A robot's dot-matrix eyes are 98 LEDs on an upright board behind a translucent skin, and this part must keep each LED's light from its neighbours. From a point between the eyes on the board's front face, the LEDs form two 7 by 7 fields at 3.2 mm pitch, centred at x = ±16 mm; the 1 mm board has 1.8 mm holes at (-18.1, 12) and (18.1, -12), and 2 mm screws at (0, ±8), with heads 1.7 mm high, clamp part and board to a stand behind. The skin's inside is 4.7 mm in front, leaning back 1 degree toward the top, flat over a width of 56.4 mm, and 1 mm of that depth belongs to a soft light seal stuck on this part; no load but the seal's light push.

Each LED gets its own tapered cell, 2.3 mm across at the front, which leaves 0.9 mm of wall at the 3.2 mm pitch. Black ABS stops the light, and injection moulding forms all 98 cells with pins in one half of the mould.

The block is 56.4 by 26.6 mm and 3.7 mm deep at the centre: the 4.7 mm to the skin, less 1 mm for the seal. Its front is cut at 1 degree to run parallel to the skin, so the seal is squeezed equally at top and bottom.

Between the fields, a pocket 8 by 24 mm leaves a 1.4 mm floor for the screws. Their heads end at 3.1 mm, below the front, so the seal lies flat over them. Two 1.5 mm pegs, diagonally opposite, enter the board's holes and line the cells up with the LEDs. The upper peg stands 18.1 mm from the centre line and the lower one 14.4 mm, so that the block fits one way only. With both at 18.1 mm it would go on upside down as well, with its front sloping against the skin: the 1.5 mm thick seal would then have about 0.5 mm of room at the top and 1.5 mm at the bottom, where it would be slack and could leak light. With the uneven pegs, an upside-down block finds the peg holes only when it sits 3.7 mm to one side, and there its floor covers the board's screw holes. The board's designer is asked to move the lower peg hole from x = 18.1 to x = 14.4 mm; without that the block doesn't seat.

CAD program (build123d, mm):

```python
"""Eye grid. Its back lies on z = 0."""

import math
from build123d import *

DRAFT = 1
LEAD_IN = 0.4
BLEND = 0.6  # inside corners
HOOD_D = 90
HEM_SIDE_Z = 53.5
FACE_WALL = 1  # the skin that the eyes shine through
FACE_W = 56.4
EYE_Z = 71
EYE_X = 16
DOT_PITCH = 3.2
DOTS = 7  # rows and columns of a field, lit or not
THIN_BOARD = 1
BOARD_CORNER = 2
DISPLAY_Y = -39
DISPLAY_SCREWS = [(0, -8), (0, 8)]
GRID_W, GRID_H, GRID_SEAT, GRID_POCKET = FACE_W, 26.6, 1.4, (8, 24)
GRID_PEGS = [(-18.1, 12), (14.4, -12)]  # uneven, so that pegs and screws together fit one way only
GRID_PEG = 1.5
GRID_CELL = 2.3
MASK_T, MASK_SQUEEZE = 1.5, 0.5
CLEAR = 2.3


def slope(degrees):
    return math.tan(math.radians(degrees))


def hood_inset(z):
    """How far the hood's draft has drawn its wall in at this height."""
    return (z - HEM_SIDE_Z) * slope(DRAFT)


def face_y(z, depth=0):
    return -HOOD_D / 2 + hood_inset(z) + depth


DOT_SPOTS = [(side * EYE_X + (i - DOTS // 2) * DOT_PITCH, (DOTS // 2 - j) * DOT_PITCH) for side in (-1, 1) for j in range(DOTS) for i in range(DOTS)]
GRID_DEEP = DISPLAY_Y - face_y(EYE_Z, FACE_WALL + MASK_T - MASK_SQUEEZE)


def level(z, down=False):
    return Plane((0, 0, z), x_dir=(1, 0, 0), z_dir=(0, 0, -1 if down else 1))


def tub(width, depth, corner, rim_z, end_z, edge, draft):
    """A drafted block with round corners that narrows from its rim to its end, where the edge is rounded."""
    with BuildPart() as block:
        with BuildSketch(level(rim_z, end_z < rim_z)):
            RectangleRounded(width, depth, corner)
        extrude(amount=abs(end_z - rim_z), taper=draft)
        if edge:
            fillet(block.edges().group_by(Axis.Z)[0 if end_z < rim_z else -1], edge)
    return block.part


def pins(spots, d, root_z, tip_z, draft=DRAFT, mode=Mode.ADD, lead=0, blend=0):
    """Drafted bosses or cored holes, d across at the root. lead chamfers a boss's tip or a hole's mouth; blend rounds a boss's root or a hole's floor."""
    length = abs(tip_z - root_z)
    root, tip = d / 2, d / 2 - length * slope(draft)
    if not lead:
        flank = [(root, 0), (tip, length)]
    elif mode == Mode.ADD:
        flank = [(root, 0), (tip, length - lead), (tip - lead, length)]
    else:
        flank = [(root + lead, 0), (root, lead), (tip, length)]
    way = math.copysign(1, tip_z - root_z)
    pin = turned([(0, root_z), *[(r, root_z + way * z) for r, z in flank], (0, tip_z)])
    with Locations(*spots):
        add(pin, mode=mode)
    if blend:
        r, z = (root, root_z) if mode == Mode.ADD else (tip, tip_z)
        rims = [e for e in edges().filter_by(GeomType.CIRCLE) if math.isclose(e.radius, r, abs_tol=0.001)]
        fillet([e for e in rims if any(math.dist(e.arc_center, (x, y, z)) < 0.001 for x, y in spots)], blend)


def turned(profile):
    """A body of revolution from (radius, z) corners."""
    with BuildPart() as body:
        with BuildSketch(Plane.XZ):
            with BuildLine():
                Polyline(*profile, close=True)
            make_face()
        revolve(axis=Axis.Z)
    return body.part


high = GRID_DEEP + GRID_H / 2 * slope(DRAFT) + 0.1
with BuildPart() as grid:
    add(tub(GRID_W, GRID_H, BOARD_CORNER, 0, high, 0, DRAFT))
    split(bisect_by=Plane((0, 0, GRID_DEEP), z_dir=(0, slope(DRAFT), 1)), keep=Keep.BOTTOM)
    pins(DOT_SPOTS, GRID_CELL, high, 0, mode=Mode.SUBTRACT)
    pins(DISPLAY_SCREWS, CLEAR, GRID_SEAT, 0, 0, Mode.SUBTRACT)
    add(tub(*GRID_POCKET, 1, high, GRID_SEAT, BLEND, DRAFT), mode=Mode.SUBTRACT)
    pins(GRID_PEGS, GRID_PEG, 0, -THIN_BOARD - LEAD_IN, 0, lead=LEAD_IN / 2)

result = grid.part
```
